A robot's white chest plates leave a V-shaped gap above the belly, and a dark cover has to fill it. Datum: middle of the hip axis, x left, y rear, z up, mm.

What surrounds it:
- A flat frame panel with its front at y -64. Behind it are M4 nuts at x ±45, z 450, and the same screws tie the panel to a shelf.
- The breastplate's lower edge: z 484 out to x ±85, then rising to z 555 at x ±186. Its front is at y -171 there.
- The rib plates' inner edges, from x ±84, z 374 to x ±168, z 497.
- Side plates from x ±179 outward.
- A belly plate on the pelvis, up to z 372. The chest turns ±45° behind it, so everything lower must stay within 184 of the vertical axis at y 40.

White plates are 2.5 thick and go on afterwards. 20 a year.

The cover lies behind the white plates and runs on under them: 8 mm under the breastplate and about 10 mm under the ribs. Its two side edges show for some 50 mm between breastplate and ribs, where a 1 mm seam parts it from the side plates. Its lower edge, at z 340, shows as the chest turns out from behind the belly plate. Its surface is 2.8 mm below theirs, which leaves 0.3 mm to plates 2.5 mm thick. Toward the belly the skin slopes back, to stay inside the 184 mm circle as the chest turns.

The frame panel is almost 90 mm behind the skin at the screws. Two hollow posts of 13 mm bridge that, moulded onto the skin by the sintering itself. Each M4 head sits at the far end, on a 3 mm floor against the panel, so a 10 mm screw reaches the nut and clamps panel and shelf through a short stack. A long screw from the skin would squeeze the whole post.

The material is PA12, 2.5 mm thick and painted dark. Sintering needs no tool for the facets or the deep posts.

CAD program (build123d, mm):

```python
"""Chest band."""

import math
from functools import cache
from build123d import *

CLEAR = {2.5: 2.9, 3: 3.4, 4: 4.5, 5: 5.5, 6: 6.6}
COUNTERBORE = {3: 6.5, 4: 8, 5: 9.5, 6: 11}
CAGE_FRONT = -62
SHELVES = (464, 562)
SHELF_DROP = 14
SHEET = 2
SHELF_POST = 45
WALL = 2.5
SEAM = 1
BOSS_FLOOR = 3
TORSO_BACK = 168
ARMOUR = 2.8                                  # the white plates lie this far outside the dark ones
TORSO_FACETS = [
    [(0, -55, 750), (0, 100, 764), (90, 100, 764)],             # top
    [(0, -176, 622), (90, -176, 622), (0, -72, 748)],           # yoke
    [(0, -176, 622), (90, -176, 622), (0, -171, 484)],          # chest
    [(0, -171, 484), (90, -171, 484), (0, -122, 372)],          # midriff
    [(104, -176, 622), (88, -171, 484), (190, -137, 630)],       # chest wing
    [(104, -176, 622), (190, -137, 630), (188, -62, 738)],       # yoke wing
    [(88, -171, 484), (188, -130, 555), (82, -122, 372)],       # band wing
    [(180, -92, 492), (88, -112, 372), (152, -52, 372)],        # rib corner
    [(190, -137, 630), (209, -98, 631), (188, -131, 555)],      # flank bevels
    [(190, -137, 630), (209, -98, 631), (188, -62, 738)],
    [(172, -55, 752), (172, 100, 766), (209, 83, 726)],
    [(209, 0, 565), (209, 90, 565), (209, 0, 700)],             # flank
    [(209, 0, 565), (209, 90, 565), (181, 0, 400)],             # ribs
    [(181, 0, 400), (181, 90, 400), (152, 0, 350)],
    [(0, 106, 764), (90, 106, 764), (0, 168, 712)],             # back
    [(0, TORSO_BACK, 706), (90, TORSO_BACK, 706), (0, TORSO_BACK, 480)],
    [(0, 168, 480), (90, 168, 480), (0, 148, 340)],
    [(165, 168, 700), (165, 168, 560), (209, 120, 560)],
    [(165, 168, 560), (209, 120, 560), (130, 150, 372)],
    [(0, 0, 300), (90, 0, 300), (0, 90, 300)]]
RIB_EDGE = [(84, 374, 6), (96, 334, 6), (135, 336, 10), (150, 351, 10), (260, 351), (260, 497), (168, 497, 8)]
BAND_FOOT = 340
FLANK_EDGE = 179
FLANK_FOOT = 490
BAND_BOSS, BAND_WELL = 13, 8.4
AXES = {"x": Vector(1, 0, 0), "y": Vector(0, 1, 0), "z": Vector(0, 0, 1)}
FAR = 1000


def both_sides(half):
    """An outline from its half at u > 0."""
    return [*half, *[(-u, *rest) for u, *rest in reversed(half)]]


def both_x(spots):
    return [(side * x, v) for x, v in spots for side in (1, -1)]


def outline(corners):
    """A sketch through corners (u, v), or (u, v, radius) where they are rounded."""
    points, runs = [Vector(c[0], c[1]) for c in corners], []
    for k, corner in enumerate(corners):
        p, r = points[k], corner[2] if len(corner) > 2 else 0
        a, b = (points[k - 1] - p).normalized(), (points[(k + 1) % len(points)] - p).normalized()
        half = math.radians(a.get_angle(b)) / 2
        runs.append((p + a * r / math.tan(half), p + (a + b).normalized() * (r / math.sin(half) - r), p + b * r / math.tan(half)) if r else (p,))
    return joined(runs)


def joined(runs):
    """Corner points and three-point arcs, closed by lines."""
    edges = []
    for run, following in zip(runs, [*runs[1:], runs[0]]):
        if len(run) == 3:
            edges.append(Edge.make_three_point_arc(*run))
        if (following[0] - run[-1]).length > 1e-6:
            edges.append(Edge.make_line(run[-1], following[0]))
    return Face(Wire(edges))


def disc(d, u=0, v=0):
    return Face(Wire.make_circle(d / 2, Plane(origin=(u, v, 0))))


def across(axis, at):
    """The sketch plane square to an axis: it carries (y, z), (x, z) or (x, y)."""
    return {"x": Plane.YZ.offset(at), "y": Plane.XZ.offset(-at), "z": Plane.XY.offset(at)}[axis]


def prism(axis, start, end, sketch):
    return Solid.extrude(across(axis, start) * sketch, AXES[axis] * (end - start))


def pad(axis, start, end, *sketches, mode=Mode.ADD):
    extrude([across(axis, start) * s for s in sketches], amount=end - start, dir=AXES[axis], mode=mode)


def pocket(axis, start, end, *sketches):
    pad(axis, start, end, *sketches, mode=Mode.SUBTRACT)


def holes(axis, start, end, d, spots=((0, 0),)):
    pocket(axis, start, end, *[disc(d, *spot) for spot in spots])


def counterbored(axis, face, through, size, spots, depth=None, d=None):
    """Clearance holes for cap screws whose heads are sunk in face."""
    holes(axis, face, through, CLEAR[size], spots)
    holes(axis, face, face + math.copysign(depth or size + 0.5, through - face), d or COUNTERBORE[size], spots)


def faceted(facets, blend, grow=0):
    """A symmetric body bounded by flat facets, with all edges blended; grow moves its whole surface outward."""
    facets = [[Vector(side * x, y, z) for x, y, z in facet] for facet in facets for side in (1, -1)]
    middle = sum((p for facet in facets for p in facet), Vector()) / (3 * len(facets))
    core = Solid.make_box(FAR, FAR, FAR, Plane(middle - Vector(FAR, FAR, FAR) / 2))
    for k, (a, b, c) in enumerate(facets):
        normal = (b - a).cross(c - a).normalized()
        normal *= math.copysign(1, normal.dot(a - middle))
        if k % 2 == 0 or abs(normal.X) > 1e-6:
            core = core.split(Plane(a - normal * blend, z_dir=normal), Keep.BOTTOM)
    return core.offset_3d([], blend + grow, kind=Kind.ARC)


BAND_POST, SHELF_TIE = [(SHELF_POST, z - SHELF_DROP) for z in SHELVES]
BRACE_FACE = CAGE_FRONT - SHEET


@cache
def torso_body(grow):
    return faceted(TORSO_FACETS, 15, grow)


@cache
def underlay():
    return torso_body(-ARMOUR) - torso_body(-ARMOUR - WALL)


@cache
def make_chest_band():
    """The dark V under the breastplate."""
    edge = [(94, BAND_FOOT), (94, RIB_EDGE[0][1]), (FLANK_EDGE - SEAM, FLANK_FOOT), (FLANK_EDGE - SEAM, 558), (82, 492)]
    with BuildPart() as band:
        add(underlay())
        pad("y", -FAR, CAGE_FRONT - 4, outline(both_sides(edge)), mode=Mode.INTERSECT)
        add([prism("y", BRACE_FACE, -FAR, disc(BAND_BOSS, *spot)) & torso_body(-ARMOUR - 1) for spot in both_x([BAND_POST])])
        counterbored("y", -FAR, BRACE_FACE, 4, both_x([BAND_POST]), FAR + BRACE_FACE - BOSS_FLOOR, BAND_WELL)
    return band.part


result = make_chest_band()
```
